- Closes the gear room of a servo, steadies its shafts and carries the mounting ears.
- Datum: centre of the lower joint face, x toward the output, z up, mm. Body outline 35 × 15, R1.2.
- Centre case: spigot 32.94 × 13.34, corners cut about 3.9, z 0 to 1. Four M1.6 screws on 31.6 × 11.6 reach z 2.6.
- Output bearing: 6 × 10 × 2.5, x 7.4, top at z 11.7; 170 N sideways. The Ø5.9 spline ends at z 16.1; keep 3.5 free.
- Gear pins Ø2.01: x −1 to z 9.8, x −8.65 to z 10. Their gears end at z 7.65 and 8.6 and need 0.1 float. The first pin bears 244 N at z 4.65, 97 N at z 7.6.
- Wheels: Ø13.02 at x 7.4; Ø12.21 at x −8.65; Ø11.53 at x −1, up to z 8.6, cupped Ø5.6 round its pin.
- Tray face z 2.9; four 4.2 holes on 43 × 7.4.
- Flat label area, 12 × 9 or more.
- Dusty outdoor use; 12,000 a year.

The bearing and both pins must agree with seats in another piece, so all three seats are milled from below in one set-up, in 6061-T6. The roof follows in a second.

The pocket is 33 × 13.4 mm. It clears the largest gear by 0.19 mm a side and leaves 0.8 mm side walls. Its corners are cut off to leave metal for the tapped screw holes.

The bearing presses into a 9.99 mm seat that rises into an 11.4 mm boss, with a 0.7 mm wall round it. A shallow relief keeps the roof off the inner ring.

Two bosses hang from the roof and hold the pins in 2.01 mm seats, without play. The longer one, 5 mm across, reaches into the cupped wheel. Both stop 0.1 mm above their gears.

The ears are 2 mm thick, and their holes open to the ends through 2.6 mm slots. A raised pad of 13.9 × 10.6 mm takes the label.

The model, in CadQuery:

```python
"""Top case."""

import cadquery as cq


class Gear:
    """Involute teeth, one of them on +X; the tips are turned down by topping x module."""

    def __init__(self, module, teeth, shift, topping=0, pressure_angle=20):
        self.module = module
        self.teeth = teeth
        self.shift = shift
        self.topping = topping
        self.pressure_angle = pressure_angle

    @property
    def pitch_d(self):
        return self.module * self.teeth


CASE_L, CASE_W, CORNER_R = 35, 15, 1.2
TOP_H = 10.7
TOP_CHAMFER = 1.1
LEAD_IN = 0.3
OUTPUT_X = 7.4
BOSS_D, BOSS_H, BOSS_CHAMFER, BOSS_HOLE_D = 11.4, 1.5, 0.4, 6.5
TAB_SPAN, TAB_Z, TAB_T, TAB_R, TAB_CHAMFER, TAB_CHAMFER_X = 48.4, 2.9, 2, 0.6, 0.2, 19.5
MOUNT_PITCH, MOUNT_D, MOUNT_SLOT = (43, 7.4), 4.2, 2.6
PAD_X, PAD_L, PAD_W, PAD_R, PAD_H = -9.1, 13.9, 10.6, 1.3, 0.2
RECESS_X, RECESS_PITCH, RECESS_L, RECESS_W, RECESS_R, RECESS_DEPTH = -0.25, 4.6, 3.1, 2.1, 0.8, 0.3
SCREW_PITCH = (31.6, 11.6)
SCREW_D = 1.6
SCREW_CORE_D = 1.25
TAP_DEPTH = 3.6
TAP_DRILL_DEPTH = 4.4
PINION_1, WHEEL_2 = Gear(0.3, 11, 0.55, 0.05), Gear(0.3, 40, -0.65)
PINION_2 = Gear(0.4, 10, 0.65, 0.12)
PINION_3, OUTPUT_WHEEL = PINION_2, Gear(0.4, 32, -0.72)  # the second and third pinions are one part
LONG_PIN_X = OUTPUT_X - (PINION_3.pitch_d + OUTPUT_WHEEL.pitch_d) / 2
SHORT_PIN_X = LONG_PIN_X - (PINION_1.pitch_d + WHEEL_2.pitch_d) / 2
LONG_PIN_L = 11
SHORT_PIN_L = 8.5
LONG_PIN_Z = -1.2
SHORT_PIN_Z = 1.5
PIN_SEAT_D = 2.01
PIN_PILOT_D, PIN_PILOT_DEPTH = 1.85, 0.5
STUB_1_L = 0.65
PINION_1_FACE = 1.45
STUB_2_L = 0.9
PINION_2_FACE = 3.95
SPACER_H = 0.3
OUTPUT_Z = 1.35
SHOULDER_TOP = 7.75
UPPER_BEARING = (6, 10, 2.5)
BEARING_PRESS = 0.01
END_FLOAT = 0.1
GEAR_ROOM_L, GEAR_ROOM_W, GEAR_ROOM_CUT, GEAR_ROOM_R, GEAR_ROOM_H = 33, 13.4, 3.9, 2.6, 9.4
LONG_BOSS_D, SHORT_BOSS_D = 5, 3.5
SEAT_TOP = OUTPUT_Z + SHOULDER_TOP + UPPER_BEARING[2] + END_FLOAT
SEAT_D, SEAT_RELIEF_D, SEAT_RELIEF_DEPTH = UPPER_BEARING[1] - BEARING_PRESS, 8.4, 0.15
PIN_BOSS_TOP = 0.4
HOOD_TOP = 3.75
PINION_1_L, PINION_2_L = STUB_1_L + PINION_1_FACE + SPACER_H, STUB_2_L + PINION_2_FACE
PINION_3_TOP = PIN_BOSS_TOP + PINION_1_L + PINION_2_L
LONG_BOSS_Z, SHORT_BOSS_Z = PINION_3_TOP + END_FLOAT, HOOD_TOP + PINION_2_L + END_FLOAT

UPPER_SEATS = [(LONG_PIN_X, LONG_BOSS_Z, LONG_PIN_Z + LONG_PIN_L + END_FLOAT / 2),
               (SHORT_PIN_X, SHORT_BOSS_Z, SHORT_PIN_Z + SHORT_PIN_L + END_FLOAT / 2)]


def rounded_box(length, width, height, radius, x=0, y=0, z=0):
    return (
        cq.Workplane("XY", origin=(x, y, z))
        .rect(length, width)
        .extrude(height)
        .edges("|Z")
        .fillet(radius)
    )


def cylinder(d, height, x, z=0):
    return cq.Workplane("XY", origin=(x, 0, z)).circle(d / 2).extrude(height)


def gear_room():
    """The top case's pocket, its corners cut off round the screws."""
    return (
        cq.Workplane("XY")
        .rect(GEAR_ROOM_L, GEAR_ROOM_W)
        .extrude(GEAR_ROOM_H)
        .edges("|Z")
        .chamfer(GEAR_ROOM_CUT)
        .edges("|Z")
        .fillet(GEAR_ROOM_R)
    )


def circles(part, d, z):
    return part.edges("%CIRCLE").filter(
        lambda edge: abs(2 * edge.radius() - d) < 0.001 and abs(edge.Center().z - z) < 0.001
    )


# Body with its chamfered roof
top = rounded_box(CASE_L, CASE_W, TOP_H, CORNER_R).faces(">Z").edges().chamfer(TOP_CHAMFER)

# Mounting tabs; their edge chamfer stops short of the body
tabs = (
    rounded_box(TAB_SPAN, CASE_W, TAB_T, TAB_R, z=TAB_Z)
    .faces(">Z")
    .edges()
    .chamfer(TAB_CHAMFER)
    .union(
        cq.Workplane("XY", origin=(0, 0, TAB_Z))
        .rect(2 * TAB_CHAMFER_X, CASE_W)
        .extrude(TAB_T)
    )
    .faces(">Z")
    .workplane(origin=(0, 0, 0))
    .rarray(*MOUNT_PITCH, 2, 2)
    .cskHole(MOUNT_D, MOUNT_D + 2 * TAB_CHAMFER, 90, depth=TAB_T)
)
slots = (
    cq.Workplane("XY", origin=(0, 0, TAB_Z))
    .rarray(TAB_SPAN, MOUNT_PITCH[1], 2, 2)
    .rect(TAB_SPAN - MOUNT_PITCH[0], MOUNT_SLOT)
    .extrude(TAB_T)
)
top = top.union(tabs.cut(slots))

# Bearing boss, label pad and two recesses
top = top.union(cylinder(BOSS_D, BOSS_H, OUTPUT_X, TOP_H).faces(">Z").edges().chamfer(BOSS_CHAMFER))
top = top.union(rounded_box(PAD_L, PAD_W, PAD_H, PAD_R, x=PAD_X, z=TOP_H))
for side in (1, -1):
    top = top.cut(
        rounded_box(RECESS_L, RECESS_W, RECESS_DEPTH, RECESS_R,
                    RECESS_X, side * RECESS_PITCH / 2, TOP_H - RECESS_DEPTH)
    )

# Gear room, and the bosses that hold the pins' upper ends
top = top.cut(gear_room())
top = top.newObject(top.faces("<Z").val().innerWires()).edges().chamfer(LEAD_IN)
for (x, mouth, floor), boss_d in zip(UPPER_SEATS, (LONG_BOSS_D, SHORT_BOSS_D)):
    top = (
        top.union(cylinder(boss_d, GEAR_ROOM_H - mouth, x, mouth))
        .cut(cylinder(PIN_SEAT_D, floor - mouth, x, mouth))
        .cut(cylinder(PIN_PILOT_D, floor + PIN_PILOT_DEPTH - mouth, x, mouth))
    )
    top = circles(top, PIN_SEAT_D, mouth).chamfer(LEAD_IN)

# Seat of the MR106 bearing, relieved over its inner ring
top = (
    top.cut(cylinder(SEAT_D, SEAT_TOP, OUTPUT_X))
    .cut(cylinder(SEAT_RELIEF_D, SEAT_TOP + SEAT_RELIEF_DEPTH, OUTPUT_X))
    .cut(cylinder(BOSS_HOLE_D, TOP_H + BOSS_H, OUTPUT_X))
)
top = circles(top, SEAT_D, GEAR_ROOM_H).chamfer(LEAD_IN)

# Tapped holes for the case screws
for d, depth in ((SCREW_D, TAP_DEPTH), (SCREW_CORE_D, TAP_DRILL_DEPTH)):
    top = top.cut(cq.Workplane("XY").rarray(*SCREW_PITCH, 2, 2).circle(d / 2).extrude(depth))

result = top
```
